We need the flange of a CF40 vacuum feedthrough, 600 a year. It bolts to a chamber port and carries a welded-in header.

- ISO 3669 fixes: 69.9 mm outside, 12.7 thick, six 6.8 holes on 58.7. Gasket recess 48.3; knife edge on 41.9, 0.65 under the vacuum face, outer flank 20°.
- Gasket: copper, 48.2 x 37 x 2. Helium must reach its rim when the joint is bolted up.
- Header, measured from the air face: body 37.8 across, down to a shoulder at 7.9. Below that a spigot 34.9 across ends at 11.5 in a lip 0.75 thick. That lip is fused to the flange from the vacuum side.

Air at 1 bar pushes the header toward the vacuum with 96 N. The assembly is baked at 400 °C.

The standard sets the outside, so the free choices lie at the header and round the gasket. I take 304 stainless, turned from bar and then milled and drilled. Face, recess and knife edge are finished last in one set-up, so that they run true to each other.

The header drops into a 38.1 mm seat, 7.9 deep, and air pressure holds it on the step above a 35 mm bore. At the vacuum end a groove 1.5 wide and 1.2 deep leaves a lip 0.8 thick. It matches the header's 0.75, so both melt evenly and little heat flows into the flange. The floor inside the knife edge lies 1.2 under the face, level with the lips.

The knife edge has a 30° back. The recess corner has a 0.5 radius, deeper than the gasket lies. Two radial grooves, 2 wide and 1.4 deep, run out midway between bolts and let helium in.

The part in build123d (millimetres):

```python
"""Flange."""

from math import radians, tan
from build123d import *

FLANGE_D, FLANGE_T, FLANGE_CHAMFER = 69.9, 12.7, 0.8
BOLTS, BOLT_CIRCLE, BOLT_HOLE = 6, 58.7, 6.8
RECESS_D, FLOOR_DEPTH = 48.3, 1.2  # gasket recess
RECESS_R = 0.5  # the ball mill's corner, deeper than the gasket lies
KNIFE_D, KNIFE_DEPTH, KNIFE_FLANK, KNIFE_BACK = 41.9, 0.65, 20, 30  # knife edge
KNIFE_FOOT = KNIFE_D - 2 * (FLOOR_DEPTH - KNIFE_DEPTH) * tan(radians(KNIFE_BACK))
LEAK_W, LEAK_DEPTH = 2, 1.4
SEAT_D = 38.1
SEAT_DEPTH, BORE_D = 7.9, 35  # step that carries the header
WELD_LIP, RELIEF_W, RELIEF_DEPTH = 0.8, 1.5, 1.2  # weld lip and the groove behind it
BREAK = 0.3
FLOOR_Z = FLOOR_DEPTH - FLANGE_T

lip, relief, tip = BORE_D / 2 + WELD_LIP, FLOOR_Z + RELIEF_DEPTH, KNIFE_DEPTH - FLANGE_T
corner = tip + (RECESS_D - KNIFE_D) / 2 * tan(radians(KNIFE_FLANK))
with BuildPart() as flange:
    with BuildSketch(Plane.XZ) as section:
        Polygon((BORE_D / 2, FLOOR_Z), (lip, FLOOR_Z), (lip, relief), (lip + RELIEF_W, relief),
                (lip + RELIEF_W, FLOOR_Z), (KNIFE_FOOT / 2, FLOOR_Z), (KNIFE_D / 2, tip), (RECESS_D / 2, corner),
                (RECESS_D / 2, -FLANGE_T), (FLANGE_D / 2, -FLANGE_T), (FLANGE_D / 2, 0), (SEAT_D / 2, 0),
                (SEAT_D / 2, -SEAT_DEPTH), (BORE_D / 2, -SEAT_DEPTH), align=None)
        fillet(section.vertices().group_by(Axis.X)[-2].sort_by(Axis.Y)[-1], RECESS_R)
        chamfer(section.vertices().group_by(Axis.X)[-1], FLANGE_CHAMFER)
        chamfer(section.vertices().group_by(Axis.Y)[-1].sort_by(Axis.X)[0], BREAK)
        chamfer(section.vertices().group_by(Axis.X)[0].sort_by(Axis.Y)[-1], BREAK)
    revolve(axis=Axis.Z)
    with PolarLocations(BOLT_CIRCLE / 2, BOLTS):
        CounterSinkHole(BOLT_HOLE / 2, BOLT_HOLE / 2 + BREAK, counter_sink_angle=90)
    # Two leak-test grooves, midway between bolts
    with BuildSketch(Plane.XY.offset(-FLANGE_T)):
        Rectangle(LEAK_W, FLANGE_D)
        Circle(RECESS_D / 2 - RECESS_R, mode=Mode.SUBTRACT)
    extrude(amount=LEAK_DEPTH, mode=Mode.SUBTRACT)

result = flange.part
```
